We need a carrier for two magnetic read heads and a small bearing inside a robot joint. Take the joint axis and the tops of three spacer sleeves as datum. They stand on a 30 mm radius at 0, 120 and 240° and take M3 screws.

A 17 × 23 × 4 bearing, bonded in, has its lower face at the datum. Two 44 mm code rings turn on the axis: one ends 0.5 mm below the datum, the other starts 3.5 mm above it and has a recess, 24 mm across and 1 mm deep, for the bearing's top. Each needs a head 0.3 mm from its rim on the −X side, up to 10° either way. A head is 4 high, 9 deep and 21 wide, and takes two M2 × 6 screws 15 mm apart. One hangs below, one stands above.

Brake and lower ring must not disturb the upper ring. Stay within a 31 mm radius, 35 mm round the sleeves and 43 mm at −X. We build 1,800 a year.

Only 4 mm lie between the two code rings, so the carrier is a flat plate of 3.04 mm. It clears the lower ring by 0.5 mm and the upper by 0.46 mm. Mild steel S235 draws the stray field of ring and brake into itself, which aluminium wouldn't do. The outline is laser cut, the bearing bore reamed to 23.03 mm to leave room for retaining compound, and the plate zinc plated.

The body is a 60 mm disc with three ears for the M3 screws. The heads reach out to 31.3 mm, so a 14 × 26 mm tab widens the disc under them.

Each M2 × 6 screw goes 2 mm into the plate. Two from opposite sides on one line would need 4 mm. The heads are therefore turned 7° apart from the −X line, one each way, which gives four separate threads.

CAD program (build123d, mm):

```python
"""Large encoder plate."""

from types import SimpleNamespace
from build123d import *

CLEARANCE = {2: 2.4, 2.5: 2.9, 3: 3.4, 4: 4.5, 5: 5.5, 6: 6.6}
BEARING_BOND = 0.015
BRAKE_TOP = 28
SPACER_HIGH = 6
ENCODER_PLATE = 3.04
PLATE_Z = BRAKE_TOP + SPACER_HIGH
PLATE_TOP = PLATE_Z + ENCODER_PLATE
READER_THICK, READER_DEEP, READER_SCREWS, READER_GAP, READER_TURN = 4, 9, 7.5, 0.3, 7
LARGE = SimpleNamespace(
    name="Large",
    # the joint housing's outside, not used for this plate: z, half the width over the flats, fullness (2 is a circle)
    rows=((-68.5, 58.5, 2), (-40, 60.6, 2), (-10, 62, 2), (12, 62, 2.01), (35, 60.6, 2.08), (55, 58.2, 2.2), (68, 55.5, 2.36), (77, 52.6, 2.5)),
    blend=(84, 66.5, 63),  # also of the housing only
    r=58.5, mouth=78, skirt=-68.5, gap=0.5, seam=42, top=80, cap_wall=2.5, ceiling=75.3, pillar_high=22,
    spigot=48, spigot_long=11, radial_count=16, radial_long=12, dowel=4, dowel_circle=51.4, flange_rim=54.4, flange_screw=30,
    room=((56.5, 30), (54.5, 48), (51, 66)), pocket=53, pocket_from=28,
    seat=-34, gear=55, gear_circle=51, gear_count=12, m=4, screw_long=30,
    brim=3, outer_ring=18, race=44.5, roller=4.4, rigid_z=-56, rigid_thick=10, rigid=42.5, teeth=32, output_circle=38.5,
    shaft=15, shaft_end=14, flat=13, shaft_bore=10.5, clip=(13.3, 1.5, 3.2, 4.7), cam_hub=9, tip_seal=(12.5, 16, 4),
    seal=20, bearing=21, bearing_wide=7, race_gap=(16.9, 19), floor=-26.5, wave=(20.8, 17.5, 0.5, 0.8),
    stator=42.5, stack_z=-20, stack=18, winding=5.5, rim=2.2, air_gap=31.5, rotor=25.5, poles=16,
    pillar=47, brake=30, code_ring=22, code_seat=12.5, tube=9.5, tube_bore=7.5, steady=(8.5, 9.5, 11.5),
    board=43, board_hole=9, pegs=(13, 36), post=20,
    leads={"motor": 88, "brake": 58, "motor encoder": 48, "output encoder": 45},
)
X = Vector(1, 0, 0)
Z = Vector(0, 0, 1)


def frame(origin, z_dir, x_dir):
    return Plane(origin, x_dir=x_dir, z_dir=z_dir).location


def turned(profile):
    """The solid of revolution about z of a closed run of (radius, z)."""
    with BuildPart() as part:
        with BuildSketch(Plane.XZ):
            with BuildLine():
                Polyline(*profile, close=True)
            make_face()
        revolve(axis=Axis.Z)
    return part.part


def ring(inner, outer, low, high):
    return turned([(inner, low), (outer, low), (outer, high), (inner, high)])


def drilled(d, deep):
    return ring(0, d / 2, -deep, 0)


def cut(tool, places=(Location(),)):
    """Takes the tool out of the part that is being built, at each place."""
    add([place * tool for place in places], mode=Mode.SUBTRACT)


def brake_outline(s, bore):
    with BuildSketch() as sketch:
        Circle(s.brake)
        with PolarLocations(s.brake, 3):
            Circle(4)
            Circle(CLEARANCE[3] / 2, mode=Mode.SUBTRACT)
        Circle(bore, mode=Mode.SUBTRACT)
    return sketch.sketch


def reader_place(s, side):
    """The motor's read head hangs under the encoder plate (-1), the output's stands on it (1)."""
    return Rot(0, 0, side * READER_TURN) * frame((-s.code_ring - READER_GAP - READER_DEEP / 2, 0, PLATE_TOP if side > 0 else PLATE_Z), Z * side, X)


def reader_screws(s, side, above=READER_THICK):
    return [reader_place(s, side) * Pos(0, y, above) for y in (READER_SCREWS, -READER_SCREWS)]


def reader_threads(s):
    return [Pos(p.position.X, p.position.Y, ENCODER_PLATE) for side in (1, -1) for p in reader_screws(s, side)]


s = LARGE

with BuildPart() as part:
    with BuildSketch():
        add(brake_outline(s, s.steady[2] + BEARING_BOND))
        with Locations((-s.code_ring - 2, 0)):
            RectangleRounded(14, 26, 2)
    extrude(amount=ENCODER_PLATE)
    cut(drilled(2, ENCODER_PLATE), reader_threads(s))

result = part.part
```
